- Carries the roll motor of a drone's camera gimbal below a vibration-isolated plate.
- Datum: the roll axis in the motor's mounting face; x sideways, y up, z forward.
- Motor: four M2.5 threads in a 3 mm flange, on a 16 mm circle at 45°. Its shaft end and an 8.2 mm circlip stand up to 2 mm behind the face.
- Plate: underside at y = 63.5. Two M3x8 screws come down through its 1.5 mm at x = 2 and x = -10, z = -4.
- A 3 mm dowel at y = 19 must reach 25 mm forward, as the roll stop.
- Load: 0.27 kg of gimbal and camera, centred 65 mm ahead of the face. A 13 g landing makes this 34 N.
- The picture must not shake, so stiffness counts as well as mass.
- One per aircraft, 1,000 a year.

The landing load lies 69 mm ahead of the bar's middle, so it bends the whole upright by 34 N × 69 mm = 2.3 N m. I mill the piece from 6061 aluminium for stiffness; 1,000 a year doesn't need a casting tool.

The upright is 12 mm wide and 8 mm deep, with a channel 3 mm deep in its back to save weight. Its weakest section has about 50 mm³, so the stress stays under 50 MPa.

At the bottom a 22 mm pad takes the motor. It is cut back to 5 mm, so M2.5x8 screws just fill the flange. A 9.5 mm hole clears shaft and circlip. The dowel's hole is 0.02 mm under size, for a press fit.

At the top the foot widens to 20 mm on one side, to reach both plate screws. It is only 8 mm deep, so in that landing each screw holds about 300 N, which M3 can take.

The part in FreeCAD (millimetres):

```python
"""Hanger. Origin on the roll axis in the motor's face; y is up in the aircraft, and z points forward."""

import math
import FreeCAD as App
import Part
from FreeCAD import Vector

M3 = 3
M25_CLEAR = 2.7
PLATE_T = 1.5
BEARING_D = 9
LEG_THREAD = 7.5
DAMPER_GAP = 12
GIMBAL_TOP_Z = 168
GIMBAL_LOW_Z = GIMBAL_TOP_Z - DAMPER_GAP - PLATE_T
ROLL_X = 4
AXIS_Z = 91
ROLL_FACE_Y = -113
GM_HOLES = 16
HANGER_T, HANGER_W, HANGER_FOOT, HANGER_SCREWS, HANGER_SINK, HANGER_PAD_D = 8, 12, 20, 12, 3, 22
ROLL_STOP_R = 19
ROLL_STOP_D = 3
ROLL_STOP_BORE = ROLL_STOP_D - 0.02


def polar(r, angle):
    return r * math.cos(math.radians(angle)), r * math.sin(math.radians(angle))


def outline(points, z=0):
    """A polygon as a face at height z."""
    corners = [Vector(x, y, z) for x, y in points]
    return Part.Face(Part.makePolygon(corners + corners[:1]))


HANGER_HOLES = [(side * HANGER_SCREWS / 2, ROLL_FACE_Y + HANGER_T / 2) for side in (1, -1)]
GM_SCREWS = [polar(GM_HOLES / 2, a) for a in range(45, 360, 90)]
HANGER_H = GIMBAL_LOW_Z - AXIS_Z


def hanger_relief():
    """The hanger's back is let in for the screw heads, and channelled for lightness."""
    pad = Part.makeCylinder(HANGER_PAD_D / 2 + 1.5, HANGER_SINK, Vector(0, 0, -HANGER_T))
    # the channel starts inside the round recess and has a round top end
    r = (HANGER_W - 4) / 2
    top = HANGER_H / 2 - 8 + (HANGER_H - 12) / 2
    a, b = Vector(r, 0, -HANGER_T), Vector(r, top - r, -HANGER_T)
    c, d = Vector(-r, top - r, -HANGER_T), Vector(-r, 0, -HANGER_T)
    channel = Part.Wire([
        Part.LineSegment(a, b).toShape(),
        Part.Arc(b, Vector(0, top, -HANGER_T), c).toShape(),
        Part.LineSegment(c, d).toShape(),
        Part.LineSegment(d, a).toShape(),
    ])
    return pad.fuse(Part.Face(channel).extrude(Vector(0, 0, HANGER_SINK))).removeSplitter()


# the pad's seam is turned into the arm
pad = Part.makeCylinder(HANGER_PAD_D / 2, HANGER_T, Vector(0, 0, -HANGER_T))
pad.rotate(Vector(0, 0, 0), Vector(0, 0, 1), 90)
arm = outline([(HANGER_W / 2, 0), (HANGER_W / 2, HANGER_H), (HANGER_W / 2 - HANGER_FOOT, HANGER_H), (HANGER_W / 2 - HANGER_FOOT, HANGER_H - 11), (-HANGER_W / 2, HANGER_H - 24), (-HANGER_W / 2, 0)], -HANGER_T)
hanger = pad.fuse(arm.extrude(Vector(0, 0, HANGER_T))).removeSplitter()
corners = [e for e in hanger.Edges
           if e.BoundBox.ZLength > HANGER_T - 0.01 and 1 < e.CenterOfMass.y < HANGER_H - 1]
hanger = hanger.makeFillet(4, corners)

holes = [(0, 0, BEARING_D / 2 + 0.25)]
holes += [(x, y, M25_CLEAR / 2) for x, y in GM_SCREWS]
holes += [(0, ROLL_STOP_R, ROLL_STOP_BORE / 2)]
for x, y, r in holes:
    hanger = hanger.cut(Part.makeCylinder(r, HANGER_T + 2, Vector(x, y, -HANGER_T - 1)))

hanger = hanger.cut(hanger_relief())

for x, _ in HANGER_HOLES:
    top = Vector(x - ROLL_X, HANGER_H, -HANGER_T / 2)
    hanger = hanger.cut(Part.makeCylinder(M3 / 2, LEG_THREAD, top, Vector(0, -1, 0)))
    hanger = hanger.cut(Part.makeCylinder((M3 - 0.5) / 2, LEG_THREAD + 1.5, top, Vector(0, -1, 0)))

result = hanger
Part.show(result)
```
